Where a turning hollow shaft enters an air cylinder, one piece must seal the gap, hold a second seal in place and carry the piston's rear cushion. It turns with the shaft. Measure from its rear face, which meets the inner ring of the shaft's bearing. The standing outer ring starts at 28.9 mm diameter.

- Shaft: 25.006 mm diameter, ending at 14 mm.
- Against the shaft's end lies a seal 20 mm across and 3.8 mm long, which must not be squeezed endways. A 10 mm square rod, 13.6 mm over its corners, slides through it.
- Outside, an O-ring 29.5 x 2 in a fixed plate rubs between 1.8 and 4.5 mm. The plate's bore there is 30.4 mm.
- The cushion's rear face lies at 21 mm. It is a soft ring, 30 mm outside and 23 mm inside, with an inner recess that snaps over a 24.2 mm bead.
- The piston strikes with up to 2 kN. Round the rod, a collar 17.4 mm across stands out from its rear face. It ends at 24 mm when the piston rests on the cushion, and at 21 mm when a full blow squeezes the cushion by 3 mm.
- 8 bar, moist air; 600 a year.

An O-ring rubs on this piece at every swing, so it needs a hard, smooth, round track. I turn it from 42CrMo4, grind the 30 mm outside and hard-chrome it. The rear end tapers to 28 mm, so that it can't touch the bearing's outer ring.

Its bore is 24.97 mm, about 0.036 mm tight on the shaft, so it needs no screw or key. It is pressed on until its rear face meets the bearing's inner ring. The piston's blow then goes straight into the bearing and doesn't rely on the press fit.

Beyond the shaft's end the bore narrows to 20 mm for the square rod's seal. A shoulder at 18 mm keeps that seal in with 0.2 mm of end play. The 15 mm hole after it clears the rod's corners by 0.7 mm. From 19.5 mm on the bore opens to 19 mm, so that the piston's collar can dip in: it has 0.8 mm all round, and 1.5 mm left before the shoulder in a full blow.

At the front a 2 mm spigot with a 24.2 mm bead holds the cushion, so a worn one can be pulled off and replaced.

The part in FreeCAD (millimetres):

```python
"""Centring piece."""

import FreeCAD as App
import Part
from FreeCAD import Vector

PLATE_L = 20
PILOT_L = 2
SHAFT_D = 25
SHAFT_BORE = 15
SHOULDER_D = 28
SHAFT_L = 86
CENTRING_D = 30
SQUARE_SEAL_D = 20
DAMPER_BORE, DAMPER_T, DAMPER_SPIGOT, NECK_L, BEAD_D = 23, 8, 2, 1.2, 24.2
PLATE_AT = -PLATE_L
SHAFT_AT = -90
PISTON_AT = 11


def half_section(outside, inside):
    """The half section between two profiles, both with z rising."""
    points = [Vector(d / 2, 0, z) for d, z in [*outside, *inside[::-1]]]
    return Part.Face(Part.makePolygon([*points, points[0]]))


SPIGOT_D = DAMPER_BORE + 0.3
SPIGOT = [(SPIGOT_D, 0), (SPIGOT_D, NECK_L), (BEAD_D, NECK_L), (BEAD_D, NECK_L + 0.2), (DAMPER_BORE - 0.2, DAMPER_SPIGOT)]  # a damping ring snaps over its bead
CENTRING_AT, CENTRING_FIT_D = PLATE_AT + PILOT_L, SHAFT_D - 0.03
CENTRING_L, SHAFT_FRONT = PISTON_AT - DAMPER_T - CENTRING_AT, SHAFT_AT + SHAFT_L - CENTRING_AT
CENTRING_OUT = [(SHOULDER_D, 0), (CENTRING_D, 1), (CENTRING_D, CENTRING_L - 0.8), (CENTRING_D - 0.8, CENTRING_L), *[(d, CENTRING_L + z) for d, z in SPIGOT]]
CENTRING_IN = [(SHAFT_D + 0.6, 0), (CENTRING_FIT_D, 0.4), (CENTRING_FIT_D, SHAFT_FRONT + 0.3), (SQUARE_SEAL_D + 1.4, SHAFT_FRONT + 0.3), (SQUARE_SEAL_D, SHAFT_FRONT + 1.6),
               (SQUARE_SEAL_D, SHAFT_FRONT + 4), (SHAFT_BORE, SHAFT_FRONT + 4), (SHAFT_BORE, SHAFT_FRONT + 5.5), (19, SHAFT_FRONT + 5.5), (19, CENTRING_L + DAMPER_SPIGOT)]

piece = half_section(CENTRING_OUT, CENTRING_IN).revolve(Vector(0, 0, 0), Vector(0, 0, 1), 360)

result = piece
Part.show(result)
```
